A child in a gait trainer leans back against a padded aluminium plate. Design the foam core of the upper pad.

The plate is 200 mm wide and faced with cloth, to which the core is bonded. Measured down from the plate's top edge, the next pad begins at 158 mm, and three upright slots, each 30 mm wide, run through the plate from 60 to 230 mm. A stretch cover 1 mm thick goes over the core and is sewn to the cloth all round. With its cover the pad may be up to 20 mm thick, or it pushes the child too far forward on the saddle.

A child who stiffens presses back with about 150 N. Sessions last up to two hours, and the shoulder blades move against the pad with every step. One per machine, 120 a year.

A firm foam suits this: soft foam of this thickness would let the shoulder blades through to the plate and sag into its slots. The core is 194 × 153 mm and 17 mm thick. With 1 mm of cover it comes to 196 × 155 × 18 mm, which stays inside the plate's edges and leaves a gap to the next pad for the seam.

The front edges are rounded to 10 mm, so nothing hard meets a moving shoulder blade and the cover stretches over without creasing. Inside the rounding about 174 × 133 mm stays flat. Spread evenly there, 150 N comes to 6.5 kPa; the shoulder blades stand out from the back, so the pressure under them is higher.

At 120 a year a foam mould isn't worth having. The piece is routed from sheet: one pass for the outline with its 11 mm corners, one for the rounded edge. The back stays flat for bonding.

CAD program (FreeCAD, mm):

```python
"""Shoulder cushion. The origin is the middle of its back, 78.5 below the plate's top edge; Y points up and Z toward the child."""

import FreeCAD as App
import Part
from FreeCAD import Vector

CUSHION_T = 18
CUSHION_EDGE = 10
CLOTH = 1
UPPER_CUSHION = (196, 1044, 1199)


def top_edges(shape, z):
    return [e for e in shape.Edges if abs(e.CenterOfMass.z - z) < 1e-4]


def panel(w, h, r, t):
    box = Part.makeBox(w, h, t, Vector(-w / 2, -h / 2, 0))
    corners = [e for e in box.Edges if abs(e.CenterOfMass.z - t / 2) < 1e-4]
    return box.makeFillet(r, corners)


def cushion(w, h, t, edge, inset=CLOTH):
    """The foam inside a cover."""
    pad = panel(w - 2 * inset, h - 2 * inset, 12 - inset, t - inset)
    return pad.makeFillet(edge + CLOTH - inset, top_edges(pad, t - inset))


def make_shoulder_cushion():
    w, z0, z1 = UPPER_CUSHION
    return cushion(w, z1 - z0, CUSHION_T, CUSHION_EDGE)


result = make_shoulder_cushion()
Part.show(result)
```
